- Purpose: an open-topped case that keeps drips and dust off a control board in a mower carrier.
- Board: 140 x 100 x 1.6 mm, with six M3 fixings at x = −65, 0, 65 and y = ±45 from its centre.
- Stack on the part's floor: 10 mm spacers, the board, 25 mm posts, then a flat cover. The spacers' 6 mm studs go through the floor into a tapped metal tray.
- A 4 mm foam sheet under the cover seals on the part's rim and should be squeezed by 1.2 mm.
- All leads leave through the cover, none through the sides.
- Room, from the board's centre: a fuse box 55 mm away on one side, a grommet 53 mm away on the other; the tray ends at ±75 mm lengthwise.
- Load: only the board and its plugs, with vibration.
- Quantity: 300 a year.

Only 2.5 mm is left between the board's edge and the room's limit on the grommet's side, after 0.5 mm of play, so the walls have to be thin. At 300 a year a mould isn't worth making; I have the box printed in PA12 powder, which needs no draft and no supports.

- **Plan:** 145 x 105 mm outside with 2 mm walls leaves 141 x 101 mm inside, 0.5 mm round the board.
- **Height:** floor 2, spacer 10, board 1.6 and post 25 put the cover at 38.6 mm. The rim ends at 35.8 mm, which leaves 2.8 mm for the 4 mm foam and so squeezes it by 1.2 mm.
- **Floor:** six 3.4 mm holes let the spacers' studs through. The spacers clamp the floor to the tray, so the box needs no screws of its own, and 4 mm of each stud is left for the thread.
- **Sides:** closed all round.

CAD program (build123d, mm):

```python
"""Board box."""

from build123d import *

CLEAR = {3: 3.4, 4: 4.5, 5: 5.5, 6: 6.6, 8: 9, 10: 11, 12: 13}
UP = (Align.CENTER, Align.CENTER, Align.MIN)
DOWN = (Align.CENTER, Align.CENTER, Align.MAX)


def drill(d, spots, plane=Plane.XY, depth=None):
    """Holes at spots of the plane: right through, or so deep below it."""
    with Locations(*[plane * Pos(*spot) for spot in spots]):
        Cylinder(d / 2, depth or 1000, align=DOWN if depth else Align.CENTER, mode=Mode.SUBTRACT)


BOARD = (140, 100)
BOARD_T = 1.6
BOARD_HOLES = [(x, y) for x in (-65, 0, 65) for y in (-45, 45)]
STANDOFF = 10
COVER, COVER_T, COVER_POST, FOAM_T, FOAM_SQUEEZE = (BOARD[0] + 5, BOARD[1] + 5), 2, 25, 4, 1.2
BOARD_Z = COVER_T + STANDOFF
COVER_Z = BOARD_Z + BOARD_T + COVER_POST

with BuildPart() as box:
    with BuildSketch():
        RectangleRounded(*COVER, COVER_T)
    extrude(amount=COVER_Z - FOAM_T + FOAM_SQUEEZE)
    with Locations((0, 0, COVER_T)):
        Box(COVER[0] - 2 * COVER_T, COVER[1] - 2 * COVER_T, COVER_Z, align=UP, mode=Mode.SUBTRACT)
    drill(CLEAR[3], BOARD_HOLES)

result = box.part
```
